- Idler gear in the drive of a robot vacuum's brush roller. It passes the torque from a small pinion to the roller's gear.
- Datum: the idler's axis; heights from the gearbox floor's outer face.
- Roller gear: acetal, module 0.6, 34 teeth, shift +0.2, centre 16.2 mm away, teeth from 2.5 to 7.3.
- Pinion: acetal, module 0.6, 14 teeth, shift +0.2, centre 10.2 mm away on the opposite side, teeth from 2.5 to 7.7.
- Fixed steel pin: 2 mm, ends at 7.1. A 3.8 mm boss round it ends at 2.4. Round the boss the floor is sunk to 1.7, out to 4.4 mm radius.
- A rib on the gearbox cover stops the gear at 7.45.
- Roller torque: 0.05 N m rated, 0.3 N m stalled; idler speed 1,700 rpm.
- Greased, closed gearbox. 60,000 a year.

Centre distances settle the teeth: 2 × 16.2 / 0.6 − 34 = 20, and a shift of −0.2 balances both neighbours. As these are acetal, the idler is injection moulded in PA6, since unlike plastics wear less on each other.

A stalled roller puts 0.3 N m / 10.2 mm = 29 N on a tooth. Over the full 4.8 mm of width that is about 34 MPa at the root, which PA6 stands for the moment of a jam. In normal running it is a sixth. This sum takes the tooth roots as rounded, for at sharp corners PA6 cracks early. So they have a radius of 0.2 mm. It fits the gaps, which are 0.77 mm wide at the root, and the neighbours' tips pass clear of it.

The bore is 2.1 mm, for free running on the pin. A ring-shaped recess 2.4 mm deep leaves a rim of about 1.4 mm under the teeth and a hub wall of 1.25 mm, so the gear cools evenly and stays round.

The gate lies on the flat face at 3 mm radius, outside the boss that the gear runs on, so its remnant does not rub there. Toward the cover 0.15 mm of play remains.

CAD program (build123d, mm):

```python
"""Roller idler. z = 0 is its flat face, 2.5 above the outer face of the gearbox floor; the recess opens toward the cover."""

import math
from build123d import *

DRAFT = 0.6
PIN_D = 2
ROLLER_IDLER = (0.6, 20, -0.2)
ROOT_R = 0.2  # at the tooth roots, where PA6 would crack from a sharp corner


def around(angle, r, centre=(0, 0)):
    """The point r from centre, angle counted from +x."""
    return centre[0] + r * math.cos(math.radians(angle)), centre[1] + r * math.sin(math.radians(angle))


def discs(d, *points):
    with BuildSketch() as outline:
        with Locations(*(points or [(0, 0)])):
            Circle(d / 2)
    return outline.sketch


def teeth(module, count, shift=0.0):
    """A 20 degree involute gear, one tooth on +x, thinned for 0.16 modules of backlash a pair."""
    pitch = module * count / 2
    base, root, tip = pitch * math.cos(math.radians(20)), pitch - module * (1.25 - shift), pitch + module * (1 + shift)
    involute = lambda r: math.tan(a := math.acos(min(base / r, 1))) - a
    half = lambda r: math.degrees((math.pi / 2 + 2 * shift * math.tan(math.radians(20)) - 0.08) / count + involute(pitch) - involute(r))
    low = base if base > root + 0.1 * module else root
    flank = lambda side: Edge.make_three_point_arc(*[around(side * half(r), r) for r in (low, (low + tip) / 2, tip)])
    tooth = [flank(-1), Edge.make_line(around(-half(tip), tip), around(half(tip), tip)), flank(1), Edge.make_line(around(half(low), root), around(360 / count - half(low), root))]
    if low > root:
        tooth += [Edge.make_line(around(side * half(low), root), around(side * half(low), low)) for side in (-1, 1)]
    face = Face(Wire.combine([edge.rotate(Axis.Z, 360 * k / count) for k in range(count) for edge in tooth])[0])
    return Sketch([face if face.normal_at().Z > 0 else -face])


def edges_at(edges, z):
    return edges.filter_by_position(Axis.Z, z - 0.01, z + 0.01)


def prism(outline, z0, z1, draft=None, r=0):
    """The outline drawn from z0 to z1 and narrowing on the way; steps up to 3 high stay square. r rounds the edges at z1."""
    draft, solids = (DRAFT if abs(z1 - z0) > 3.001 else 0) if draft is None else draft, []
    for face in outline.faces():
        solid = Solid.extrude(face.moved(Location((0, 0, z0))), (0, 0, z1 - z0))
        sides = [f for f in solid.faces() if abs(f.normal_at().Z) < 0.01]
        solids.append(solid.draft(sides, Plane((0, 0, z0), z_dir=(0, 0, z1 - z0)), draft) if draft else solid)
    return [solid.fillet(r, edges_at(solid.edges(), z1)) if r else solid for solid in solids]


def pad(outline, z0, z1, draft=None, on=Plane.XY, mode=Mode.ADD, r=0):
    add([solid.moved(on.location) for solid in prism(outline, z0, z1, draft, r)], mode=mode)


def pocket(outline, z0, z1, draft=None, on=Plane.XY, r=0):
    """Its mouth is at z0, its floor at z1."""
    pad(outline, z0, z1, draft, on, Mode.SUBTRACT, r)


def holes(points, d, z0, z1, on=Plane.XY):
    pocket(discs(d, *points), z0, z1, 0, on)


def gear(*rims, hub=None, bore=PIN_D + 0.1):
    """Toothed rims (gear, z0, z1) on a hub (diameter, z0, z1); wide rims are dished to a web."""
    for spec, z0, z1 in rims:
        pad(teeth(*spec), z0, z1, 0)
        inside = spec[0] * (spec[1] - 2.5) - 3.4
        if inside > 17 and z1 - z0 > 3.2:
            for face, floor in (z0, (z0 + z1) / 2 - 1.1), (z1, (z0 + z1) / 2 + 1.1):
                pocket(discs(inside) - discs(12.4), face, floor)
    if hub:
        pad(discs(hub[0]), *hub[1:], 0)
    if bore:
        holes([(0, 0)], bore, -50, 50)


with BuildPart() as wheel:
    gear((ROLLER_IDLER, 0, 4.8), bore=None)
    corners = sorted(wheel.edges().filter_by(Axis.Z), key=lambda edge: edge.center().length)
    fillet(corners[:2 * ROLLER_IDLER[1]], ROOT_R)  # the innermost corners, two to a gap, are the roots
    pocket(discs(7.4) - discs(4.6), 4.8, 2.4)
    holes([(0, 0)], PIN_D + 0.1, 0, 4.8)

result = wheel.part
```
